We need the piece that joins a swivel caster to the end of a suspension arm. The arm is an upright steel plate, 15 mm thick, and its straight lower edge lies 108 mm above the floor, over the caster's swivel axis. It runs from 52 mm inboard of that axis to 39 mm outboard, and your piece goes under it.

The caster's top plate is 90 x 90 mm and 5 thick, with its upper face 100 above the floor. Four M6 x 12 screws come up through it on a 72 mm square. The caster carries up to 1.5 kN, with its wheel contact 28 mm off the swivel axis. The number is 100 a year.

The gap between caster and arm is 8 mm, so a flat plate of that thickness fills it. I cut it by laser from S235, which welds to the arm, and give it the caster plate's size, 90 x 90, with 6 mm corners.

The load hangs beside a 15 mm web, so the plate bends about the web's face. The offset wheel adds 1,500 x 28/72 = 580 N to half the load, which makes 1,330 N on one screw row. That row lies 28.5 mm from the web: 38 N m on a section of 90 x 8²/6 = 960 mm³, or 40 MPa.

The four holes are threaded right through. The screws reach 7 mm in, so they grip seven pitches and end below the upper face.

CAD program (FreeCAD, mm):

```python
"""Caster pad. z = 0 is its lower face, 100 mm above the floor; the caster's swivel axis is the z axis."""

import FreeCAD as App
import Part
from FreeCAD import Vector

CASTER = dict(plate=90, bolts=72, pad=8)


def grid(dx, dy, z=0):
    """Places at the corners of a rectangle, or at the ends of a line."""
    return [Vector(x, y, z) for x in sorted({-dx / 2, dx / 2}) for y in sorted({-dy / 2, dy / 2})]


def drill(shape, spots, d, depth):
    """Plain holes down from each spot; a through thread is drawn so too."""
    return shape.cut([Part.makeCylinder(d / 2, depth + 0.5, p - Vector(0, 0, depth)) for p in spots])


plate = CASTER["plate"]
pad = Part.makeBox(plate, plate, CASTER["pad"], Vector(-plate / 2, -plate / 2, 0))
pad = pad.makeFillet(6, [e for e in pad.Edges if e.BoundBox.ZLength > CASTER["pad"] / 2])
pad = drill(pad, grid(CASTER["bolts"], CASTER["bolts"], CASTER["pad"]), 6, CASTER["pad"])

result = pad
Part.show(result)
```
